The flat filter screen of a pool cleaning robot is a polyester mesh on a plastic frame. This part lies on top and holds the mesh down. Water passes upward, so a clogged mesh pulls up against it.

- The frame is 248.6 × 391.4 mm, with a rim 16 mm wide and a cross of bars 8 mm wide round four panes. It is 3 mm thick, and a keel 14 mm deep and 2.2 mm thick runs under the short arm of the cross.
- Six studs on the frame, 3.8 mm across and 2.5 mm high, come up through the mesh at X ±114 and Y 0 and ±186 mm from the centre.
- The robot's top presses the screen down through a wall 3 mm thick, whose middle runs at X ±122.2, Y ±194. Its edge is 3 mm above the mesh.
- A fixed grid lies 14 mm above the mesh.
- Owners lift the screen out and rinse it often, so the mesh must never come loose.

The mesh pulls up against this piece, so stiffness matters most. Once welded, piece and frame bend as one and share the load. It repeats the frame's rim and cross, 3 mm thick, so that no pane is narrowed and the mesh is gripped along every bar.

A flat bar, 8 × 3 mm, would bow under a clogged mesh. An upstand 9 mm high, 2.2 mm thick at its foot and 1.9 mm at its top, runs along both arms of the cross and round the inside of the rim. It makes a bar 28 times as stiff (504 against 18 mm⁴) and still leaves 2 mm to the grid above. Alone that would not be enough: it takes the frame and its keel, welded on, to bring the short arm to about 4300 mm⁴. Even then a clogged mesh lifts the middle of the cross by about 2 mm, so that it may just touch the grid. Round the outside the rim stays flat, because the robot's top presses there.

Holes of 4 mm drop over the six studs and line everything up. The piece is then welded to the frame through the mesh, which leaves no screws to lose in rinsing. That needs the same plastic on both sides, so both are ABS.

The model, in FreeCAD:

```python
"""Filter clamp. X and Y run from the screen's centre; the top of the mesh is at Z = 66."""

import FreeCAD as App
import Part
from FreeCAD import Vector

axle_z = 69
filter_x = 124.3
filter_y = 195.7
filter_rim = 16
filter_t = 3
filter_upstand = 9
filter_studs = [(x, y) for x in (-114, 0, 114) for y in (-186, 0, 186) if x]


def rounded_block(u, v, width, depth, z, t, r):
    """A block centred on (u, v), t high from z, with its upright edges rounded."""
    block = Part.makeBox(width, depth, t, Vector(u - width / 2, v - depth / 2, z))
    return block.makeFillet(r, [e for e in block.Edges if e.BoundBox.ZLength > t / 2])


def rib(u0, u1, v0, v1, start, end, lean=0.0):
    """A block along Z that is smaller by lean on each side at its end."""
    ends = []
    for h, s in ((start, 0), (end, lean)):
        corners = [(u0 + s, v0 + s), (u1 - s, v0 + s), (u1 - s, v1 - s), (u0 + s, v1 - s)]
        ends.append(Part.makePolygon([Vector(u, v, h) for u, v in corners + corners[:1]]))
    return Part.makeLoft(ends, True, True)


def filter_panes(z, t):
    """The outline that frame and clamp share: a rim and a cross round four panes."""
    pane_x, pane_y = filter_x - filter_rim - 4, filter_y - filter_rim - 4
    plate = rounded_block(0, 0, 2 * filter_x, 2 * filter_y, z, t, 3)
    panes = [
        rounded_block(i * (pane_x + 8) / 2, j * (pane_y + 8) / 2, pane_x, pane_y, z, t, 5)
        for i in (-1, 1)
        for j in (-1, 1)
    ]
    return plate.cut(panes)


def filter_wall(x, y, start, end, t=2.2):
    outer = rib(-x, x, -y, y, start, end, 0.15)
    return outer.cut(rib(t - x, x - t, t - y, y - t, start, end, -0.15))


def make_filter_clamp():
    x, y, top = filter_x - filter_rim + 2.4, filter_y - filter_rim + 2.4, axle_z + filter_upstand
    clamp = filter_panes(axle_z - filter_t, filter_t)
    clamp = clamp.multiFuse([
        filter_wall(x, y, axle_z, top),
        rib(1 - x, x - 1, -1.1, 1.1, axle_z, top, 0.15),
        rib(-1.1, 1.1, 1 - y, y - 1, axle_z, top, 0.15),
    ]).removeSplitter()
    studs = [Part.makeCylinder(2, filter_t, Vector(u, v, axle_z - filter_t)) for u, v in filter_studs]
    return clamp.cut(studs)


result = make_filter_clamp()
Part.show(result)
```
